Please design the lower end of the station's electrical cabinet. It closes the bottom 100 mm, takes the cables from below and carries the stop button. Datum: middle of the lower edge on the mounting plane; x across, y up, z forward.

- Cover above: 290 wide, 105 deep, 3 mm wall, 0.6° draft, starting at y = 100.
- Steel back: a pan 280.6 wide with a 22 mm rim, taped with 2 mm foam. Its sides have pilots for 4.2 mm screws at y = 18 and 48, z = 11.
- Switchgear reaches x = ±136 and z = 74, from y = 57 upward past the joint.
- M25 glands point down at x = −105, −46, 2 and 50, z = 60.
- A 22 mm stop button sits in the left side at y = 32, z = 44.

400 V inside, hosed down outside (IP56), and condensate must get out. Foam tape of 6 × 2 mm is available for the joint. We build 1,000 a year.

With 400 V behind it, I want the housing insulating and flame retardant, so I mould it in PC-ABS V0. The wall is 3 mm and the draft 0.6°, which continues the cover's faces.

Water running down the cover must not enter at the joint. A tongue 2 mm thick therefore rises 12 mm behind the cover. It stands 1.4 mm off the cover's wall, which squeezes the 2 mm foam tape. The tongue starts 24 mm from the mounting plane, clear of the pan's 22 mm rim. It also passes the switchgear with about 1.8 mm to spare at each side.

Tongue and tape alone don't make the joint tight: between rim and tongue, 2 mm of the seam would lie open to the inside at each side. Once the base is screwed on, and before the cover goes on, I therefore have both gaps filled with neutral silicone from y = 96 to 112: out to the base's wall below the joint, flush with the tongue above it. It is an alkoxy type, as oxime types can crack the polycarbonate in PC-ABS. The joint's tape then runs on over the silicone to the pan's tape.

The holes for glands (25 mm), drain plug (12.5 mm), button (22.5 mm) and side screws (4.6 mm) are drilled after moulding, so the tool needs no slides for them. Condensate leaves through the hole in the floor at x = 100, z = 60, which takes an M12 drain plug rated IP66 that drains at the floor's level. Plain 3 mm holes would miss IP56: they would be open straight under the switchgear, to a hose jet and to the 1 mm wire that must not get in. The floor falls by its draft toward the rim, so up to 0.4 mm of water can stay there.

The model, in FreeCAD:

```python
"""Cabinet base."""

import math
import FreeCAD as App
import Part
from FreeCAD import Vector

CABINET_W, CABINET_DEPTH, CABINET_WALL, CABINET_R = 290, 105, 3, 9
COVER_H, BASE_H = 470, 100
CABINET_DRAFT = 0.6
TONGUE = (12, 2)
TONGUE_FROM = 24  # silicone fills the 2 mm between the pan's rim and the tongue
TAPE_GAP = 1.4
CABINET_SCREWS = (18, 48, 275, 520)
GLANDS, GLAND_DEPTH = (-105, -46, 2, 50), 60
STOP_AT = (32, 44)
DRAIN_AT, DRAIN_D = (100, 60), 12.5  # for an M12 drain plug
CLEAR = {3: 3.4, 3.5: 3.9, 4: 4.5, 4.2: 4.6, 4.8: 5.3, 5: 5.5, 6: 6.6, 8: 9, 10: 11}
X = Vector(1, 0, 0)
SIDES = (-1, 1)


def sin(angle):
    return math.sin(math.radians(angle))


def cos(angle):
    return math.cos(math.radians(angle))


def tan(angle):
    return math.tan(math.radians(angle))


def drill(shape, bores):
    """Drilled holes, each a (at, along, d, depth) that starts 1 mm outside the surface."""
    tools = [Part.makeCylinder(d / 2, depth + 1, at - along, along) for at, along, d, depth in bores]
    return shape.cut(tools)


def cabinet_shape(wall=0):
    half = CABINET_W / 2 - wall
    top = BASE_H + COVER_H - wall
    depth = CABINET_DEPTH - wall
    inset = depth * tan(CABINET_DRAFT)
    # a wedge narrows along y, so it is drawn lying down and turned up to z
    block = Part.makeWedge(
        -half, 0, -top, -top + inset, -half + inset,
        half, depth, -wall, -wall - inset, half - inset,
    )
    block = block.rotated(Vector(0, 0, 0), X, 90)
    return block.makeFillet(CABINET_R - wall, [e for e in block.Edges if e.CenterOfMass.z > 1])


def between(low, high, back=-1):
    """The room in front of back, between two planes that lean as the base's draft does; cover and base meet on such a plane with an even seam."""
    front = CABINET_DEPTH + 1
    corners = [(low, back), (high, back), (high, front), (low, front)]
    points = [Vector(-CABINET_W, BASE_H + y - z * tan(CABINET_DRAFT), z) for y, z in corners]
    return Part.Face(Part.makePolygon(points + points[:1])).extrude(X * (2 * CABINET_W))


def cabinet_skin(outer, inner, room):
    """What lies between two depths under the outside, within this room."""
    return cabinet_shape(outer).cut(cabinet_shape(inner)).common(room)


CABINET_SCREW_DEPTH, TONGUE_IN = 11, CABINET_WALL + TAPE_GAP


def side_screws(rows):
    x = CABINET_W / 2 - CABINET_SCREW_DEPTH * tan(CABINET_DRAFT)
    return [(Vector(s * x, y, CABINET_SCREW_DEPTH), X * -s, CLEAR[4.2], 5) for s in SIDES for y in rows]


def floor_hole(x, z, d):
    return (Vector(x, z * tan(CABINET_DRAFT), z), Vector(0, cos(CABINET_DRAFT), -sin(CABINET_DRAFT)), d, 5)


FLOOR_BORES = [floor_hole(x, GLAND_DEPTH, 25) for x in GLANDS]
STOP_BORE = (
    Vector(STOP_AT[1] * tan(CABINET_DRAFT) - CABINET_W / 2, *STOP_AT),
    Vector(cos(CABINET_DRAFT), 0, -sin(CABINET_DRAFT)),
    22.5,
    5,
)
BASE_BORES = side_screws(CABINET_SCREWS[:2]) + FLOOR_BORES + [STOP_BORE] + [floor_hole(*DRAIN_AT, DRAIN_D)]

lap, t = TONGUE
base = cabinet_skin(0, CABINET_WALL, between(-BASE_H - 10, 0))
root = cabinet_skin(CABINET_WALL / 2, TONGUE_IN + t, between(-t - 1, 0, TONGUE_FROM))
tongue = cabinet_skin(TONGUE_IN, TONGUE_IN + t, between(-0.5, lap, TONGUE_FROM))
part = base.fuse(root).fuse(tongue).removeSplitter()

result = drill(part, BASE_BORES).removeSplitter()
Part.show(result)
```
